A measuring bridge slides on rails above a frame but is driven by a screw beneath it. We need the right-hand link between the two. Take the centre of its lower end as datum: x outward, y along the travel, z up, in mm.

- Lower end: sits on a tie plate at z = 0, with M5 screws from below at y ±22 and a 5 mm dowel at the centre, 10 mm into the part.
- Upper end: meets a saddle's underside at z = 149, with the same pattern from above. The saddle reaches y ±38.
- The fixed frame's side is at x = −10; the part passes it over 400 mm of travel and must not touch.
- Above z = 123 a guide block, which moves along under the saddle, reaches out to x = −7.
- The drive pushes with 20 N along y at z = 20. In the worst case this part takes all of it and may give 0.005 mm.
- Dry room; 40 a year.

Stiffness along the travel matters; across it there is hardly any load. That calls for a flat bar set edge-on: 64 mm along y and 12 mm thick, milled from 6061-T6 and anodised.

From the push to the saddle is 129 mm. The bar bends by 20 x 129³ / (3 x 69,000 x 262,000) = 0.0008 mm, well inside 0.005.

The 12 mm leaves 3.5 mm of metal on each side of the M5 threads and dowel holes in the ends, and 4 mm of air to the frame and 1 mm to the guide block. The threads are 14 mm deep. With 44 mm between them, the push loads a screw with only 20 x 129 / 44 = 59 N.

The dowel holes are 11 mm deep, so a 10 mm pin end never bottoms. Both ends are drilled in a jig, which keeps the two patterns in line.

The part in CadQuery (millimetres):

```python
"""Right leg."""

import cadquery as cq


def pm(size, about=0):
    return about - size, about + size


PITCH = {2: 0.4, 3: 0.5, 4: 0.7, 5: 0.8, 6: 1, 8: 1.25, 12: 1.75, 14: 2}
CORE = {2: 1.6, 3: 2.5, 4: 3.3, 5: 4.2, 6: 5, 12: 10.2, 14: 12}
DOWEL, DOWEL_L = 5, 20
FRAME_H = 38
FRAME_Z = 100
STAGE_Z = FRAME_Z + FRAME_H
RISER_H = 22
RAIL_Z = STAGE_Z + RISER_H
Y_RAIL = dict(top=30)
LEG_T = 12
LEG_W = 64
TIE_Z = 31
TIE_T = 10
LEG_Z = TIE_Z + TIE_T
SADDLE_Z = RAIL_Z + Y_RAIL["top"]
LEG_H, LEG_SCREW_Y = SADDLE_Z - LEG_Z, pm(22)


def drilled(d, depth):
    """A pointed drill hole, down from the origin."""
    return (
        cq.Workplane("XZ")
        .polyline([(0, 0), (d / 2, 0), (d / 2, -depth), (0, -depth - 0.3 * d)])
        .close()
        .revolve(360, (0, 0), (0, 1))
    )


def tapped(m, depth):
    """A blind tapped hole, down from the origin."""
    thread = cq.Workplane("XY").circle(m / 2).extrude(-depth)
    return thread.union(drilled(CORE[m], depth + 2 * PITCH[m]))


def dowel_hole(depth, d=DOWEL):
    return drilled(d, depth + 1)


def make_right_leg():
    holes = dowel_hole(DOWEL_L / 2)
    for y in LEG_SCREW_Y:
        holes = holes.union(tapped(5, 14).translate((0, y, 0)))
    return (
        cq.Workplane("XY")
        .box(LEG_T, LEG_W, LEG_H, centered=(True, True, False))
        .cut(holes.mirror("XY"))
        .cut(holes.translate((0, 0, LEG_H)))
    )


result = make_right_leg()
```
